Holds the servo that pitches a robot's wrist upright on a flat plate.

Servo, measured from the middle of its tail end, in mm:

- 40 wide, and 34 thick over its edge tabs.
- M2.5 threads in both faces: 2.7 up at ±11, and 12 up at ±17.3.
- From 6.3 up, a raised middle 28 wide stands 3.5 proud of the tabs on each face.
- The hinge axis runs through the thickness, 48 up.

Plate: four M3 threads, 28 apart across the hinge axis and 22 apart along it, centred under the servo.

The servo can stall at 6 N m. It should sit close to the plate, since every millimetre lengthens the arm, and it must come off with hand tools. Indoor use; one a year.

The servo offers threads on two parallel faces, and a U of bent sheet reaches both from one base. I take 1.5 mm 5052, which bends at a radius of one thickness without cracking.

The cheeks stand 34.2 apart, so the 34 mm case slides in. Each takes four M2.5 screws. At 6 N m the worst of the eight carries 6000 x 17.9 / 1854 = 58 N, which is small for the sheet.

The servo's tail sits 5 above the plate. Sheet and M3 button heads take 3.2 of that, so the case clears them. Above 11 mm each cheek opens into a slot 28.6 wide for the raised middle, which leaves two prongs, 6.2 wide, on the side tabs. The prongs end at 20.2, just past the upper screws.

CAD program (build123d, mm):

```python
"""Wrist foot. The plate's face lies on z = 0 and the servo's tail end on z = 5; the hinge axis runs along y."""

from collections import namedtuple
from build123d import *

CLEAR = {2: 2.3, 2.5: 2.8, 3: 3.4, 3.5: 3.8, 4: 4.5, 6: 6.6}
LEAD_IN = 0.5
Servo = namedtuple("Servo", "width nose tail depth tabs rows edge end horn boss pcd holes screw")
MEDIUM = Servo(40, 13, 48, 41, 34, (-8, 14, 36), 2.7, 11, 28, 10, 22, 8, 2.5)  # Dynamixel MX-64
TAB_W = 6
TAB_PLAY = 0.3
THIN = 1.5
FORK_PLAY = 0.2  # a bent U is this much wider than what slides into it
FOOT_HOLES = (28, 22)
FOOT_LIFT, FOOT_W = 5, 41  # the servo stands clear of the screw heads
UP = (Align.CENTER, Align.MIN)
SIDES = (-1, 1)


def grid(a, b):
    return [(i * a / 2, j * b / 2) for i in SIDES for j in SIDES]


def channel_section(span, t, height):
    """Sheet bent to a U: the base's outside lies on z = 0, and the cheeks stand span apart along y."""
    with BuildSketch(Plane.YZ) as section:
        with Locations((0, height)):
            RectangleRounded(span + 2 * t, 2 * height, 2 * t)
            RectangleRounded(span, 2 * (height - t), t, mode=Mode.SUBTRACT)
            Rectangle(2 * span, height, align=UP, mode=Mode.SUBTRACT)
    return section.sketch


def side_tabs(servo, rows):
    return [(x, s * (servo.width / 2 - servo.edge)) for x in rows for s in SIDES]


def end_tabs(servo):
    return [(servo.tail - servo.edge, s * servo.end) for s in SIDES]


def crown_w(servo):
    """Width of the raised middle of the case, between the tabs."""
    return servo.width - 2 * TAB_W


def foot_tabs(servo):
    return side_tabs(servo, servo.rows[-1:]) + end_tabs(servo)


servo = MEDIUM

axis = FOOT_LIFT + servo.tail
height = axis - servo.rows[-1] + servo.edge + LEAD_IN
with BuildPart() as foot:
    extrude(channel_section(servo.tabs + FORK_PLAY, THIN, height), amount=FOOT_W / 2, both=True)
    with BuildSketch(Plane.XZ):
        with Locations((0, FOOT_LIFT + TAB_W)):  # clears the crown of the case
            RectangleRounded(crown_w(servo) + 2 * TAB_PLAY, height, 1, align=UP)
        with Locations(*[(y, axis - x) for x, y in foot_tabs(servo)]):
            Circle(CLEAR[2.5] / 2)
    extrude(amount=servo.tabs, both=True, mode=Mode.SUBTRACT)
    with Locations(*grid(*FOOT_HOLES)):
        Hole(CLEAR[3] / 2)

result = foot.part
```
